In a model jet's battery bay, a bracket must hold the right-hand motor controller in a stream of cooling air. Datum: tray top, aircraft centreline, rear screw.

- Tray: two 2.2 mm tapping screws, 13.5 mm right of centre and 17 mm apart fore and aft. The tray's edge is 20.1 mm out.
- A keel web stands 20.5 mm out. Its window runs from 22 mm behind the rear screw to 90 mm ahead, 29 mm high, centred 20.5 mm above the tray. Both ends are pointed: it has its full height only from 4.6 mm behind that screw to 72.6 mm ahead.
- Battery: side face 17.5 mm out, starting 34 mm ahead of the rear screw, on a pad 2 mm thick that reaches 12.5 mm out. Keep heat away from it.
- Controller: 9 mm thick, 55 mm long, 25 mm high, 37 g, sheds 9 W. It must sit outboard of the web, level with the window and 14 to 69 mm ahead of the rear screw. Both large faces need air. Its two 3.5 mm supply leads run forward along its inner face, 18 and 23 mm above the tray.
- An 8 mm strap, 1 mm thick, ties it on.
- 6 g turns: 2.2 N.

Annual quantity: 100.

Only 2.6 mm separates the battery from the tray's edge, so the carrier is a thin upright plate: 1.2 mm thick, with its outer face at 20.1 mm. It clears the battery by 1.4 mm and shields it from the controller. Where the strap passes behind the plate, 0.4 mm is left.

Four pads reach out through the keel window and hold the controller 3.8 mm off the plate. Air can then pass both large faces; the supply leads lie lengthwise in the inner gap, between the upper and lower pads. The pads go 1.2 mm further at the ends, which stops the controller from sliding fore and aft. A 9 mm slot passes the 8 mm strap.

I print it solid in PETG, which stays stiff at a higher temperature than PLA beside a 9 W source. It stands on its foot, and sloping gussets under the pads make support unnecessary.

The foot is 1.2 mm thick and has two 2.5 mm screw holes. It is wide at the screws and narrows to a strip under the battery's edge, beside its pad.

The model, in CadQuery:

```python
"""Right carrier."""

import cadquery as cq

FRONT_SKIN = 0.6
X_KEEL = 20.5
GLUE = 0.1
Z_TRAY = -20.5
BATTERY_PAD = (25, 100, 2)
STRAP_T = 1
CONTROLLER = (9, 55, 25)
Y_CONTROLLER = 437.5
CARRIER_T, STAND_OFF, Z_PADS, TIE_W, Y_TIE = 1.2, 3.8, (-8.5, 11), 8, 433  # four pads hold a controller off its carrier, so that air passes both its faces
X_CARRIER = X_KEEL - FRONT_SKIN / 2 - GLUE  # its outboard face, and the tray's edge
X_CONTROLLER = X_CARRIER + STAND_OFF
X_CARRIER_SCREW, Y_CARRIER_SCREWS = 13.5, (396, 413)
SCREW_HOLE = 2.5


def make_right_carrier():
    """It holds a controller through the keel window, clear of the shell, and shields the pack from it.

    Drawn in the aircraft's axes, X to the right, Y ahead and Z up from the centreline: the tray's top is at Z = -20.5 and the rear screw at Y = 396.
    """
    thick, long, wide = CONTROLLER
    y0, y1, y_foot = Y_CONTROLLER - long / 2, Y_CONTROLLER + long / 2, Y_CARRIER_SCREWS[0] - 5
    x_back, reach, nose, pad = X_CARRIER - CARRIER_T, STAND_OFF + 1.2, 0.8, 7

    carrier = (
        cq.Workplane("YZ", origin=(x_back, 0, 0))
        .polyline([(y_foot, Z_TRAY), (y1 + 2, Z_TRAY), (y1 + 2, wide / 2), (y0 - 2, wide / 2), (y0 - 2, -wide / 2), (y_foot, Z_TRAY + 4)])
        .close()
        .extrude(CARRIER_T)
    )

    x_toe, x_strip, y_toe = X_CARRIER_SCREW - 4, BATTERY_PAD[0] / 2 + 2.5, Y_CARRIER_SCREWS[1] + 4
    foot = (
        cq.Workplane("XY", origin=(0, 0, Z_TRAY))
        .polyline([(x_toe, y_foot), (X_CARRIER, y_foot), (X_CARRIER, y1 + 2), (x_strip, y1 + 2), (x_strip, y_toe + 6), (x_toe, y_toe)])
        .close()
        .pushPoints([(X_CARRIER_SCREW, y) for y in Y_CARRIER_SCREWS])
        .circle(SCREW_HOLE / 2)
        .extrude(CARRIER_T)
    )
    carrier = carrier.union(foot)

    for y in (y0 - 2, y1 + 2 - pad):
        for z in Z_PADS:
            carrier = carrier.union(
                cq.Workplane("XZ", origin=(X_CARRIER, y, z))
                .polyline([(0, 0), (0, -nose - reach), (reach, -nose), (reach, 0)])  # gusseted, so that they print without support
                .close()
                .extrude(-pad)
            )
    controller = cq.Workplane("XY", origin=(X_CONTROLLER, Y_CONTROLLER, 0)).box(thick, long + 0.4, 2 * wide, centered=(False, True, True))
    carrier = carrier.cut(controller)  # leaves a lug at each end

    slot = cq.Workplane("YZ", origin=(x_back, Y_TIE, -wide / 2 - STRAP_T)).rect(TIE_W + 1, 2 * STRAP_T).extrude(CARRIER_T)
    return carrier.cut(slot)  # slot for the strap


result = make_right_carrier()
```
